A small motor in a toy quadcopter drives a propeller through one pair of spur gears. This is the gear on the motor.

Heights run from the free end of the motor's shaft toward the motor.
- Shaft: 1.0 mm across. The motor's boss begins at 3.1 mm.
- From 2.7 mm upward a 4.2 mm hole surrounds the shaft.
- Mating wheel: acetal, 56 teeth, module 0.3, 20° pressure angle, profile shift -0.35, on an axis 9.78 mm away.
- The wheel's teeth lie between 0.4 and 2.1 mm and float 0.125 mm either way.
- The wheel must turn 6.2 times slower than the motor.
- Torque 1 mN·m at 40,000 rpm, 1.2 mN·m at the current limit.
- Open to dust and damp.
- 480,000 a year.

A wheel of 56 teeth and a ratio of 6.2 give 9 teeth. A profile shift of +0.35 cancels the wheel's, so the pair fits the 9.78 mm centres with 0.03 mm of play, and it thickens these few teeth.

I mould it in nylon, which runs well against acetal. At the current limit the tooth force is 1.2 / 1.35 = 0.9 N. Taken at the tip, 0.68 mm above the root, on a root 0.46 mm thick and 1.7 mm of face, it gives about 10 MPa, which nylon bears easily.

The bore is 0.95 mm, a press fit on the shaft, with 0.6 mm of wall left under the tooth gaps. A 0.15 mm lead-in at the motor's end starts it on the shaft. The face is 2.8 mm long, from the shaft's end. It overlaps the wheel by 0.4 mm below and 0.7 mm above, more than the float, and stays 0.3 mm off the motor's boss. There is no collar.

The model, in build123d:

```python
"""Pinion. Pressed on flush with the end of the motor's shaft. The gear runs at the middle of its teeth.
The shaft's free end lies at z = 41.8, and z rises toward the motor."""

import math
from build123d import *

MODULE = 0.3
PINION_TEETH = 9
SHIFT = 0.35
PINION_BACKLASH = 0.01
MOTOR_SHAFT_L = 3.6
MOTOR_Z = 45.4
PINION_Z, PINION_FACE, PINION_BORE, PINION_LEAD = MOTOR_Z - MOTOR_SHAFT_L, 2.8, 0.95, 0.15


def slope(degrees):
    return math.tan(math.radians(degrees))


def post(x, y, z0, z1, d, draft=0.6):
    """A round of diameter d at z1 that widens toward z0 by its draft."""
    foot = Plane((x, y, z0), x_dir=(1, 0, 0), z_dir=(0, 0, z1 - z0))
    return Solid.make_cone(d / 2 + abs(z1 - z0) * slope(draft), d / 2, abs(z1 - z0), foot) if draft else Solid.make_cylinder(d / 2, abs(z1 - z0), foot)


def toothed(teeth, shift, backlash, phase):
    """An involute outline of 20 degrees, with the middle of a tooth at the angle phase."""
    pitch, pressure = MODULE * teeth / 2, math.radians(20)
    base, root, top = pitch * math.cos(pressure), pitch + MODULE * (shift - 1.25), pitch + MODULE * (shift + 1)
    involute = lambda a: math.tan(a) - a
    thick = MODULE * (math.pi / 2 + 2 * shift * math.tan(pressure)) - backlash
    half = lambda r: thick / (2 * pitch) + involute(pressure) - involute(math.acos(min(base / r, 1)))
    at = lambda r, a: Vector(r * math.cos(a), r * math.sin(a))
    start, step, edges = max(base, root), 2 * math.pi / teeth, []
    for middle in (math.radians(phase) + k * step for k in range(teeth)):
        for s in (-1, 1):
            edges.append(Edge.make_three_point_arc(*(at(r, middle + s * half(r)) for r in (start, (start + top) / 2, top))))
            if root < base:
                edges.append(Edge.make_line(at(root, middle + s * half(root)), at(base, middle + s * half(base))))
        edges += [Edge.make_line(at(top, middle - half(top)), at(top, middle + half(top))), Edge.make_line(at(root, middle + half(root)), at(root, middle + step - half(root)))]
    return Face(Wire(edges))


top = PINION_Z + PINION_FACE
with BuildPart() as pinion:
    with BuildSketch(Plane.XY.offset(PINION_Z)):
        add(toothed(PINION_TEETH, SHIFT, PINION_BACKLASH, 0))
    extrude(amount=PINION_FACE)
    add([post(0, 0, PINION_Z, top, PINION_BORE, 0), post(0, 0, top, top - PINION_LEAD, PINION_BORE, 45)], mode=Mode.SUBTRACT)

result = pinion.part
```
